- Supports the edge of a trolley's deck board and holds it down.
- Datum: inner face of the frame rail, at the level of the board's underside.
- Rail: steel box tube with a 1.9 mm wall, extending above and below the datum.
- Board: 12 mm plywood, starting 2 mm from the rail, with a 3 mm chamfer along its lower edge.
- Screw: 4.2 x 13 mm, driven from below with a 12 x 1 mm washer. Its pilot hole is 16 mm from the rail. It must hold well but not break through the board.
- The welded frame's positions scatter by a fraction of a millimetre.
- Load: about 500 N downwards at 1.5 times the rated load.
- Eight per trolley, 12,000 a year.

This is a small bracket needed in large numbers, so it is a flat laser-cut piece of 3.42 mm S355 sheet with no bend. Its straight 36 mm edge is welded to the rail.

It reaches 26 mm from the rail. If the full 500 N acted at the tip, the root would see 500 x 26 = 13,000 Nmm. The root's modulus is 36 x 3.42² / 6 = 70 mm³, so the stress is about 185 MPa, roughly half of yield.

The hole is 6 mm, which gives the 4.2 mm screw 0.9 mm of freedom each way for the frame's scatter, and the washer still covers it. With 1 mm of washer and 3.42 mm of lug, the screw enters the wood by 8.6 mm and stops 3.4 mm below the top. The two free corners are rounded to 6 mm.

The model, in FreeCAD:

```python
"""Deck lug. Origin: on the rail's face at the lug's underside, LUG_T below the brief's datum; the board rests on the top face."""

import FreeCAD as App
import Part
from FreeCAD import Vector

LUG_T, LUG_W, LUG_L, LUG_R = 3.42, 36, 26, 6
LUG_HOLE_D, LUG_HOLE_AT = 6, 16  # wide enough to take up the weldment's scatter

lug = Part.makeBox(LUG_L, LUG_W, LUG_T, Vector(0, -LUG_W / 2, 0))
corners = [
    e for e in lug.Edges
    if all(abs(v.X - LUG_L) < 1e-6 for v in e.Vertexes)
    and abs(e.Vertexes[0].Y - e.Vertexes[1].Y) < 1e-6
]
lug = lug.makeFillet(LUG_R, corners)
hole = Part.makeCylinder(LUG_HOLE_D / 2, LUG_T, Vector(LUG_HOLE_AT, 0, 0))

result = lug.cut(hole)
Part.show(result)
```
